The floor of a drone's body carries its arms, legs and electronics; 100 are needed a year. From its centre, x across and y rearward, in mm: arm clamps, 38 wide, run inward from (±127.5, ±147) at 33° to x, with M3 screws 4.5 and 27.5 in and 15 each side; further M3 screws at (±31, 137/−144.3), (±61, −128/−18/66), (±49, −78), (±84.5/±72, ±12.5), (±37, −15/−77), (±40, 0/40), (±33, 92), (±20, 124); 10 mm damping balls, their necks in 5 mm holes, at (±27.5, 4/48); an 8 mm socket at (−53, 20); cable ties at (±76, −82/56); 1 mm walls with 14 mm tabs on y = ±154 at x = ±26, ±58, and on x = ±89.5 at y = ±50. A computer tray hung below, from y = −134 to −12, needs air and a cable way near (−16, −87), and a hard landing pushes up with 740 N at x = ±160 on each side.

Nearly everything here is a hole position, so a flat sheet cut by laser suits it: one cut sets every neighbour. I take 1.5 mm 7075, for its strength under the leg brackets, and anodise it for outdoor use.

The outline is a dog-bone. It spreads at the corners to the clamps' full 38 mm and narrows to 186 mm at the waist, just outside the side walls. Radii of 30 mm lead one into the other without a notch.

M3 holes are 3.4 mm. The wall slots are 1.2 mm wide and 15.2 mm long with round ends, so a 14 mm tab lies in the straight part.

Two windows, 56 × 44 and 90 × 24 mm, let air up from the computer. They lie between the screw rows, and a 36 × 12 mm slot between them passes its cables. Pairs of small slots take the ties.

The model, in build123d:

```python
"""Bottom plate."""

from build123d import *

M3_CLEAR = 3.4
PLATE, WALL, GAP, BELLY = 1.5, 1, 29, 206
FLOOR = BELLY + PLATE
ARM_Z = FLOOR + GAP / 2
NOSE_Y, NOSE_X, WAIST_X, WAIST_Y, WAIST_R = 159, 60, 93, 84, 30
TONGUE_X, TONGUE_Y = 17, 166
END_WALL_Y = 154
SIDE_WALL_X = 89.5
END_TABS = (-58, -26, 26, 58)
SIDE_TABS = (-50, 50)
TAB_L = 14
TAB_PLAY = 0.2
END_SPACER, TRAY_SCREW_X, TRAY_SCREW_Y = (31, (137, -144.3)), 61, (-128, -18)  # x and y of the end screws, then of the tray's
SPACER_AT = [(sx * END_SPACER[0], y) for sx in (1, -1) for y in END_SPACER[1]]
TRAY_AT = [(sx * TRAY_SCREW_X, y) for sx in (1, -1) for y in TRAY_SCREW_Y]
BAY_SPACER_AT = [(sx * x, y) for sx in (1, -1) for x, y in ((TRAY_SCREW_X, 66), (49, -78))]
BUTTON_D = 8
INTAKES = {-46: (56, 44), -112: (90, 24)}  # y and size of the windows over the belly tray
CORNER, ARM_ANGLE = (127.5, 147), 33
ARMS = [(1, -1), (1, 1), (-1, 1), (-1, -1)]  # the craft's front left, rear left, rear right, front right
CLAMP_W = 38
CLAMP_SCREW_V = 15
CLAMP_U = (-4.5, -27.5)
WIRE_D = 3.2
TIE_X = 76
TIE_Y = {-1: -82, 1: 56}
TIE_SLOT = (3.5, 1.5)
POST_X, BRACKET_SCREW_X, POST_Y = 84.5, 72, 12.5
BELLY_HOLE, BELLY_HOLE_AT = (36, 12), (-16, -87)
PAYLOAD_Y = 20
PAYLOAD_HOLES = (80, 40)
PAYLOAD_SOCKET_AT = (-53, 20)
BOARD_Y = -46
BOARD_HOLES = (37, 31)
PILOT_Y = 26
PILOT_HOLES = 30.5
DAMPER_HOLE = 5
DAMPER_HOLES = (55, 44)
RADIO_Y = 92
RADIO_HOLES = (66, 0)
GNSS_Y = 124
GNSS_HOLES = (40, 0)


def arm_frame(arm):
    """At the corner of the body, with x along the tube and z up."""
    sx, sy = arm
    return Pos(sx * CORNER[0], sy * CORNER[1], ARM_Z) * Rot(0, 0, sy * (ARM_ANGLE if sx > 0 else 180 - ARM_ANGLE))


def plan(frame, x, y):
    place = (frame * Pos(x, y, 0)).position
    return place.X, place.Y


def mirrored(half):
    """A whole outline from its right half."""
    return [*half, *((-x, y) for x, y in reversed(half))]


def corners(sketch, hollow):
    """The inside (hollow) or outside corners of a flat outline."""
    face, found = sketch.face(), []
    ends = [(edge @ t, (edge % t) * way) for edge in face.outer_wire().edges() for t, way in ((0, 1), (1, -1))]
    for vertex in face.outer_wire().vertices():
        ways = [way for end, way in ends if (end - Vector(vertex)).length < 1e-4]
        between = ways[0] + ways[1]
        if between.length > 0.05 and face.is_inside(Vector(vertex) + between.normalized() * 0.05) != hollow:
            found.append(vertex)
    return found


CLAMP_FRAMES = [arm_frame(arm) * Pos(u, 0, 0) for arm in ARMS for u in CLAMP_U]
CLAMP_SCREW_AT = [plan(frame, 0, s * CLAMP_SCREW_V) for frame in CLAMP_FRAMES for s in (1, -1)]
POST_AT = [(sx * POST_X, sy * POST_Y) for sx in (1, -1) for sy in (1, -1)]
BRACKET_AT = [(sx * BRACKET_SCREW_X, sy * POST_Y) for sx in (1, -1) for sy in (1, -1)]
BOARD_AT = [(sx * BOARD_HOLES[0], BOARD_Y + sy * BOARD_HOLES[1]) for sx in (1, -1) for sy in (1, -1)]
DAMPER_AT, PILOT_AT, PAYLOAD_AT = ([(sx * holes[0] / 2, y + sy * holes[1] / 2) for sx in (1, -1) for sy in (1, -1)]
                                   for holes, y in ((DAMPER_HOLES, PILOT_Y), ((PILOT_HOLES, PILOT_HOLES), PILOT_Y), (PAYLOAD_HOLES, PAYLOAD_Y)))
TIE_AT = [(sx * TIE_X, TIE_Y[sy]) for sx, sy in ARMS]
BOX_AT = [(s * holes[0] / 2, y) for holes, y in ((RADIO_HOLES, RADIO_Y), (GNSS_HOLES, GNSS_Y)) for s in (1, -1)]


def plate_outline(tongue):
    """The dog-bone outline, with the slots for the walls' tabs; a tongue would add a lip at the front, which this plate goes without."""
    nose, tip = (plan(arm_frame((1, 1)), 0, s * CLAMP_W / 2) for s in (1, -1))
    rear = [(WAIST_X, WAIST_Y), tip, nose, (NOSE_X, NOSE_Y)]
    slot = WALL + TAB_PLAY
    with BuildSketch() as outline:
        Polygon(*mirrored([*((x, -y) for x, y in reversed(rear)), *rear]), align=None)
        fillet([v for v in outline.vertices() if abs(abs(v.X) - WAIST_X) < 0.01], WAIST_R)
        fillet([v for v in outline.vertices() if abs(abs(v.Y) - NOSE_Y) < 0.01], WAIST_R)
        if tongue:
            with Locations((0, -NOSE_Y)):
                RectangleRounded(2 * TONGUE_X, 2 * (TONGUE_Y - NOSE_Y), 4)
            fillet(corners(outline, True), 2.5)
        fillet(corners(outline, False), 2)
        with Locations(*[(x, s * END_WALL_Y) for x in END_TABS for s in (1, -1)]):
            SlotOverall(TAB_L + slot, slot, mode=Mode.SUBTRACT)
        with Locations(*[(s * SIDE_WALL_X, y) for y in SIDE_TABS for s in (1, -1)]):
            SlotOverall(TAB_L + slot, slot, rotation=90, mode=Mode.SUBTRACT)
    return outline.sketch


with BuildPart() as plate:
    extrude(plate_outline(tongue=False), PLATE)
    with BuildSketch():
        with Locations(*CLAMP_SCREW_AT, *SPACER_AT, *TRAY_AT, *BAY_SPACER_AT, *POST_AT, *BRACKET_AT, *BOARD_AT, *PAYLOAD_AT, *BOX_AT):
            Circle(M3_CLEAR / 2)
        with Locations(*DAMPER_AT):
            Circle(DAMPER_HOLE / 2)
        with Locations(PAYLOAD_SOCKET_AT):
            Circle((BUTTON_D + 0.2) / 2)
        with Locations(*TIE_AT), GridLocations(2 * WIRE_D + TIE_SLOT[1], 0, 2, 1):
            RectangleRounded(*TIE_SLOT, 0.4, rotation=90)
        with Locations(BELLY_HOLE_AT):
            SlotOverall(*BELLY_HOLE)
        for y, size in INTAKES.items():
            with Locations((0, y)):
                RectangleRounded(*size, 8)
    extrude(amount=PLATE, mode=Mode.SUBTRACT)

result = plate.part
```
